At heel strike a prosthetic foot should sink softly under 1,225 N. A steel heel leaf, 32 mm wide, ends above a flat steel sole leaf, 26 mm wide, and the cushion between them is to be designed. From the front of the leaf's last straight, the gap is 27 mm high; 27 mm further back it is 19 mm, the upper face sloping down by 16°. About 8 mm of sinking is wanted. The cushion may be fixed to the sole leaf only, because the upper one slides a little as it bends. Water drains through the shell around it, and 2,000 feet are built a year.

A cushion that loses a third of its height must be a foam, since solid rubber hardly changes volume and would bulge sideways. I choose microcellular polyurethane of about 600 kg/m³. Its small cells recover after each step. As it gets wet, it must be of the polyether type; water breaks down the polyester type.

The block fills the gap, 27 mm high in front and 19 mm behind, so the heel leaf touches it along its whole last straight from the start. It is 25 mm wide, which keeps it within the 26 mm sole leaf it is bonded to. The foot is 31 mm long, a little more than the top, as the front face runs 4 mm forward on its way down. That gives 1,225 N / (31 × 25 mm²) = 1.6 MPa. The 8 mm of sinking at that pressure is an estimate to be tested.

The profile is the same across the width, so it is cut from a 25 mm slab without a mould.

CAD program (build123d, mm):

```python
"""Heel wedge, where it sits in the foot: x runs from the toes to the heel, z up from the floor.

The front of the heel leaf's last straight is at x = 17.6, the top of the sole leaf (base spring) at z = 8.
"""

import math
from build123d import *

def sin(degrees):
    return math.sin(math.radians(degrees))


def cos(degrees):
    return math.cos(math.radians(degrees))


INSOLE_Z = 4
SPRING_X = 8.5
SPRING_TOP = 150
SHIM_T = 0.5
BASE_T, FORE_T, HEEL_T = 4, 6, 3
FORE_R = 68
FORE_STEM = 46
HEEL_LEAF = (FORE_STEM, (FORE_R + FORE_T + 2, 29), 2, (18, -103), 28)
WEDGE_W = 25


def outline(corners, plane=Plane.XZ):
    """A polygon; a third number rounds that corner."""
    with BuildSketch(plane, mode=Mode.PRIVATE) as shape:
        Polygon(*[c[:2] for c in corners], align=None)
        for x, y, radius in (c for c in corners if len(c) > 2):
            fillet(shape.vertices().sort_by_distance((x, y, 0))[0], radius)
    return shape.sketch


def leaf_stations(x, thickness, steps):
    """(x, z, heading) on a leaf's middle line at the start, middle and end of each straight and bend. Heading 0 is down."""
    stations = [(x + thickness / 2, SPRING_TOP, 0)]
    for step in steps:
        for _ in range(2):
            x, z, h = stations[-1]
            turn = step[1] / 2 if isinstance(step, tuple) else 0
            chord = (2 * step[0] + thickness) * sin(abs(turn) / 2) if turn else step / 2
            stations.append((x - chord * sin(h + turn / 2), z - chord * cos(h + turn / 2), h + turn))
    return stations


FORE_X = SPRING_X + SHIM_T
HEEL_X = FORE_X + FORE_T + SHIM_T
HEEL_STATIONS = leaf_stations(HEEL_X, HEEL_T, HEEL_LEAF)


def wedge_corners():
    """The wedge fills the room between the base spring and the heel spring's last straight."""
    under = [(x - HEEL_T / 2 * cos(h), z + HEEL_T / 2 * sin(h)) for x, z, h in (HEEL_STATIONS[-1], HEEL_STATIONS[-3])]
    return ((under[1][0] - 4, INSOLE_Z + BASE_T), (under[0][0], INSOLE_Z + BASE_T), *under)


# Microcellular polyurethane of 600 kg/m3, which gives a third of its height under the wearer
with BuildPart() as wedge:
    extrude(outline(wedge_corners()), WEDGE_W / 2, both=True)

result = wedge.part
```
